A walking toy's output shaft must slip when a child holds the legs. This hub is fixed to the shaft and drives it from a loose gear that a spring presses against it. The gear's face will take the counter-form of whatever is chosen here. Distances are from the gearbox's middle, along the shaft.

- Acetal gear: face at 4.4 mm, bore 3.1 mm. It may lift 1.2 mm at most.
- Spring: 9 N closed, 12 N with the gear lifted 0.8 mm.
- Slip torque: about 75 mN m, in either direction.
- Shaft: 3 mm steel, with a flat 1 mm from its axis that starts at 4.7 mm and runs outward to the end.
- Case wall: 7.6 to 8.8 mm, with a 5.55 mm hole in which the hub carries the shaft. A crank disc follows at 9.05 mm.
- The bearing takes about 71 N when a leg is held in mid-swing.
- Space round the axis: 7 mm radius.
- Quantity: 100,000 a year.

The hub rubs on an acetal gear whenever the clutch slips. Nylon against acetal wears less than acetal on itself, so it is moulded in PA6.

Six teeth, 0.8 mm high, stand between 2.7 and 4 mm radius. They stay within the lift allowed. Both flanks are alike, so it slips either way. They lean 45 degrees at the outer end and about 50 at the mean radius. With friction of 0.2, 12 N x 3.35 mm x tan(50° + 11°) gives 73 mN m.

The D-shaped bore is a press fit, 2.95 mm across. Its round lead-in is 0.3 mm deep, and the ledge behind it stops on the end of the shaft's flat, so the hub finds its own depth.

An 8.6 mm flange ends 0.25 mm short of the case wall as end play. Beyond it, a 5.4 mm journal runs in the wall and ends level with the crank disc. At 71 N on 5.4 x 1.2 mm it sees 11 MPa, and only while a leg is held.

CAD program (FreeCAD, mm):

```python
"""Clutch hub. Z = 0 is the gearbox's middle; the journal points to -Z, so the distances along the shaft are negative here."""

import math
import FreeCAD as App
import Part
from FreeCAD import Vector

RIB = 1.2
PLAY = 0.1
END_PLAY = 0.25
LEAD_IN = 0.3
OUTPUT_LEVELS = (-4.4, -1.4)
HUB_D = 8.6
HUB_JOURNAL_D = 5.4
CLUTCH_TEETH = (6, 0.8, 45)  # number, height, flank angle at the outer end: under 12 N of spring they slip at about 75 mN m
CLUTCH_RING = (2.7, 4)  # where the teeth stand
ROD_D = 3
SHAFT_FLAT = 1  # from the axis: a D-shaft of 3 x 2.5
PRESS = 0.05
CASE_ROOM = 7.6
CASE_HALF = CASE_ROOM + RIB
ECCENTRIC_X = CASE_HALF + END_PLAY


def sector(r0, r1, middle, half, z0, z1):
    """Part of a ring about Z, so many degrees to each side of the middle."""
    side = Part.Face(Part.makePolygon([Vector(r0, 0, z0), Vector(r1, 0, z0), Vector(r1, 0, z1), Vector(r0, 0, z1), Vector(r0, 0, z0)]))
    side.rotate(Vector(0, 0, 0), Vector(0, 0, 1), middle - half)
    return side.revolve(Vector(0, 0, 0), Vector(0, 0, 1), 2 * half)


def lead_in(d, mouth, way, size=LEAD_IN):
    """The chamfer at the mouth of a bore that runs toward way * Z."""
    length = size + PLAY
    return Part.makeCone(d / 2, d / 2 + length, length, Vector(0, 0, mouth + way * size), Vector(0, 0, -way))


def clutch_teeth():
    """Their flanks run toward the axis and their ends round it, so that nothing catches as they ride up."""
    (count, high, flank), (inner, outer), foot = CLUTCH_TEETH, CLUTCH_RING, OUTPUT_LEVELS[0]
    half = 0.4 + high / math.tan(math.radians(flank))
    outline = [(-half, foot), (-half, foot - 0.3), (half, foot - 0.3), (half, foot), (0.4, foot + high), (-0.4, foot + high)]
    ends = []
    for x in (inner - 1, outer + 1):
        points = [Vector(x, y * x / outer, z) for y, z in outline]
        ends.append(Part.makePolygon(points + points[:1]))
    wedge = Part.makeLoft(ends, True, True)
    tooth = wedge.common(sector(inner, outer, 0, 180 / count, foot - 1, foot + 2 * high))
    return [tooth.rotated(Vector(0, 0, 0), Vector(0, 0, 1), 360 * k / count) for k in range(count)]


def shaft_bore(mouth, end):
    """A press fit on the D-shaft, with the flat toward +X. Behind the lead-in a ledge stops on the end of the shaft's flat."""
    length = mouth - end
    bore = Part.makeCylinder((ROD_D - PRESS) / 2, length, Vector(0, 0, end))
    bore = bore.cut(Part.makeBox(ROD_D, 2 * ROD_D, length + 2, Vector(SHAFT_FLAT - PRESS / 2, -ROD_D, end - 1)))
    return bore.fuse(lead_in(ROD_D + 0.02, mouth, -1))


journal = Part.makeCylinder(HUB_JOURNAL_D / 2, ECCENTRIC_X + END_PLAY - CASE_ROOM, Vector(0, 0, -ECCENTRIC_X))
journal = journal.makeChamfer(0.25, [e for e in journal.Edges if abs(e.CenterOfMass.z + ECCENTRIC_X) < 1e-4])
disc = Part.makeCylinder(HUB_D / 2, OUTPUT_LEVELS[0] - END_PLAY + CASE_ROOM, Vector(0, 0, END_PLAY - CASE_ROOM))
hub = disc.fuse([journal] + clutch_teeth()).removeSplitter()
hub = hub.cut(shaft_bore(OUTPUT_LEVELS[0], -ECCENTRIC_X - 1)).removeSplitter()

result = hub
Part.show(result)
```
